In an indoor switchboard, a removable cover plate stands well out from the frame. I need the post that holds one corner of it; there are four a board, 4,000 a year.

Each post fixes to a flat upright ear of the frame with two M6 threads, 22 mm apart on a level line. Take the midpoint between them, on the ear's outer face, as datum. The ear runs from 14 mm below to 11 mm above it, where below means toward the wall. A fibre sheet on the same face begins 29 mm to one side.

The cover's underside lies 255 mm above the datum. Its M6 fixing hole is 15 mm out from the ear's face, and its nut goes on from the front. The cover weighs 80 N, shared by the four posts. The board hangs on a wall, so that weight acts square to the ear's face.

A flat strip with one fold does the job: it lies on the ear, rises 255 mm and turns outward into a tab that holds a pressed-in M6 stud. It is laser-cut from 3 mm galvanised steel and folded, so it needs no tooling of its own.

The 20 N share bends the strip across its thin side. The worst place is the line of the two 6.6 mm screw holes: 20 x 255 = 5,100 N mm on (42 - 13.2) x 3²/6 = 43 mm³, or 118 MPa, which mild sheet bears. Stiffness is the weak side. As a free cantilever the post would sag about 6 mm; it sags less when the nut holds the tab square to the cover.

The strip is 42 mm wide, which leaves 8 mm to the fibre sheet. The tab narrows to 25 mm, and its corners are cut off.

The part in build123d (millimetres):

```python
"""Post. The cover hangs on the stud in its tab. Origin: between its screws, on the face that lies on the ear."""

from itertools import pairwise
from build123d import *

CLEARANCE = {4: 4.5, 5: 5.5, 6: 6.6, 8: 9, 10: 10.5}  # ISO 273 holes, by screw
FRAME_THREAD = 6
BEND_R = 2
CROSS_TOP = 21
EAR_SCREW_Z = 14
POST_W = 42
POST_T = 3
POST_TOP = 290
POST_TAB_W, POST_TAB_L, POST_STUD_Y, POST_STUD = 25, 24, 15, (6, 18)
POST_NECK, POST_CHAMFER, POST_SCREW_PITCH, POST_HOLES = 20, 6, 22, (40, 80)


def fold(plane, line, t, r=BEND_R):
    """Section of a folded sheet: line is its middle, t its thickness, r the inside radius."""
    points = [Vector(p) for p in line]
    ways = [(b - a).normalized() for a, b in pairwise(points)]
    normals = [Vector(-w.Y, w.X) for w in ways]
    mitres = [normals[0], *((m + n) / (1 + m.dot(n)) for m, n in pairwise(normals)), normals[-1]]
    turns = [a.cross(b).Z for a, b in pairwise(ways)]
    faces = {side: [p + m * (side * t / 2) for p, m in zip(points, mitres)] for side in (1, -1)}
    with BuildSketch(plane) as section:
        with BuildLine():
            Polyline(*faces[-1], *reversed(faces[1]), close=True)
        make_face()
        for side, knees in faces.items():
            for knee, turn in zip(knees[1:], turns):
                fillet(section.vertices().sort_by_distance(knee)[0], r if side * turn > 0 else r + t)
    return section.sketch


def spots(plane, places, d):
    """Circles of diameter d at places on plane."""
    with BuildSketch(plane) as circles:
        with Locations(*places):
            Circle(d / 2)
    return circles.sketch


def patch(plane, u, v):
    """The rectangle from u[0] to u[1] and v[0] to v[1] on plane."""
    with BuildSketch(plane) as area:
        with Locations((sum(u) / 2, sum(v) / 2)):
            Rectangle(abs(u[1] - u[0]), abs(v[1] - v[0]))
    return area.sketch


top = POST_TOP - CROSS_TOP - EAR_SCREW_Z
with BuildPart() as post:
    line = [(POST_T / 2, 0), (POST_T / 2, top - POST_T / 2), (POST_TAB_L, top - POST_T / 2)]
    extrude(fold(Plane.YZ, line, POST_T, POST_T), POST_TAB_W / 2, both=True)
    chamfer(post.edges().filter_by(Axis.Z).group_by(Axis.Y)[-1], POST_CHAMFER)
    extrude(patch(Plane.XZ, (-POST_W / 2, POST_W / 2), (-EAR_SCREW_Z, top - POST_NECK)), -POST_T)
    holes = [(-POST_SCREW_PITCH / 2, 0), (POST_SCREW_PITCH / 2, 0), *((0, z) for z in POST_HOLES)]
    extrude(spots(Plane.XZ, holes, CLEARANCE[FRAME_THREAD]), -POST_T, mode=Mode.SUBTRACT)
    extrude(spots(Plane.XY.offset(top), [(0, POST_STUD_Y)], POST_STUD[0]), -POST_T, mode=Mode.SUBTRACT)

result = post.part
```
